- Holds a hand-turned height wheel at one of seven settings and gives a click at each. The wheel belongs to a mower's cutter and is shaken by it.
- Datum: the wheel's axis and the top of its rim.
- The rim spans radius 62 to 66 mm. Its notches are 90 degree vees, 2.5 mm deep and 50 degrees apart. The one in use lies at x 0, y 64.
- Two bosses for 2.2 mm screws hang from the cover at x 31 and 41, y 65.5. They end 1.8 mm above the rim.
- Turning past a notch should take 0.3 to 0.4 N m.
- Dry, inside a sealed housing.
- 20,000 a year.

A leaf spring with its own vee does the job in one piece. It is 0.5 x 8 mm hard 301 strip, screwed under the bosses and reaching back along the rim to the notch.

The free length is about 28.6 mm, which gives 2 N/mm. The vee is bent to match the notch, 1.2 mm deeper than it needs, so it rests under about 2.4 N and does not rattle. The 45 degree flanks lift it only until the notch's edge reaches its rounded tip, at 1.9 mm and 3.9 N. With some friction that makes about 0.35 N m at 64 mm radius, within the 0.3 to 0.4 N m needed. A vee only 0.7 mm deeper would leave the flanks at 2.9 N and make about 0.26 N m, too little.

Riding over the rim lifts the leaf 2.7 mm, which takes 5.4 N.

Bending stress at the bosses is then 6 x 5.4 x 28.6 / (8 x 0.5²) = 460 MPa, far below what hard 301 springs back from.

The bends have a 2 mm inside radius, so the hard strip does not crack and the vee slides over the notch edges. A progressive die pierces, bends and cuts it off.

The part in OpenSCAD (millimetres):

```openscad
/*
Spring lock. A leaf whose vee drops into the height wheel's notches.

x = 0 is the notch in use, y = 0 lies 65.5 from the wheel's axis, and z = 0 is the leaf's underside, 1.3 above the rim.
DRUM_TOP and LOCK_Z are heights above the lawn; the rim's top is at DRUM_TOP + WHEEL_H.
*/

$fn = 96;

DRUM_TOP = 169;
WHEEL_H = 10;
LOCK = [0.5, 8];  // thickness, width
LOCK_Z = 180.3;
LOCK_HOLES = [31, 41];
LOCK_BEND = 2;  // inside radius
LOCK_PRELOAD = 1.2;
NOTCH_DEPTH = 2.5;

LOCK_DROP = LOCK_Z - (DRUM_TOP + WHEEL_H - NOTCH_DEPTH) + LOCK_PRELOAD;
LOCK_END = LOCK_HOLES[1] + 5;

// Points on an arc about c, from angle a0 to a1.
function arc(c, r, a0, a1) =
    let (n = ceil($fn * abs(a1 - a0) / 360))
    [for (i = [0:n]) let (a = a0 + (a1 - a0) * i / n) c + r * [cos(a), sin(a)]];

// The leaf's side profile (x, z): a 45 degree vee, then the flat.
module leaf_profile() {
    t = LOCK[0];
    r = LOCK_BEND;
    vee = [0, -LOCK_DROP + (r + t) * sqrt(2)];        // centre of the bend at the vee's tip
    heel = [LOCK_DROP + r * tan(22.5), -r];           // centre of the bend into the flat

    polygon(concat(
        // underside
        [[-LOCK_DROP, 0]],
        arc(vee, r + t, 225, 315),
        arc(heel, r, 135, 90),
        [[LOCK_END, 0]],
        // top
        [[LOCK_END, t]],
        arc(heel, r + t, 90, 135),
        arc(vee, r, 315, 225),
        [[-LOCK_DROP + t * cos(45), t * sin(45)]]
    ));
}

module leaf() {
    difference() {
        rotate([90, 0, 0])
            linear_extrude(height = LOCK[1], center = true)
                leaf_profile();
        for (x = LOCK_HOLES)
            translate([x, 0, 0])
                cylinder(r = 1.2, h = 3, center = true);
    }
}

leaf();
```
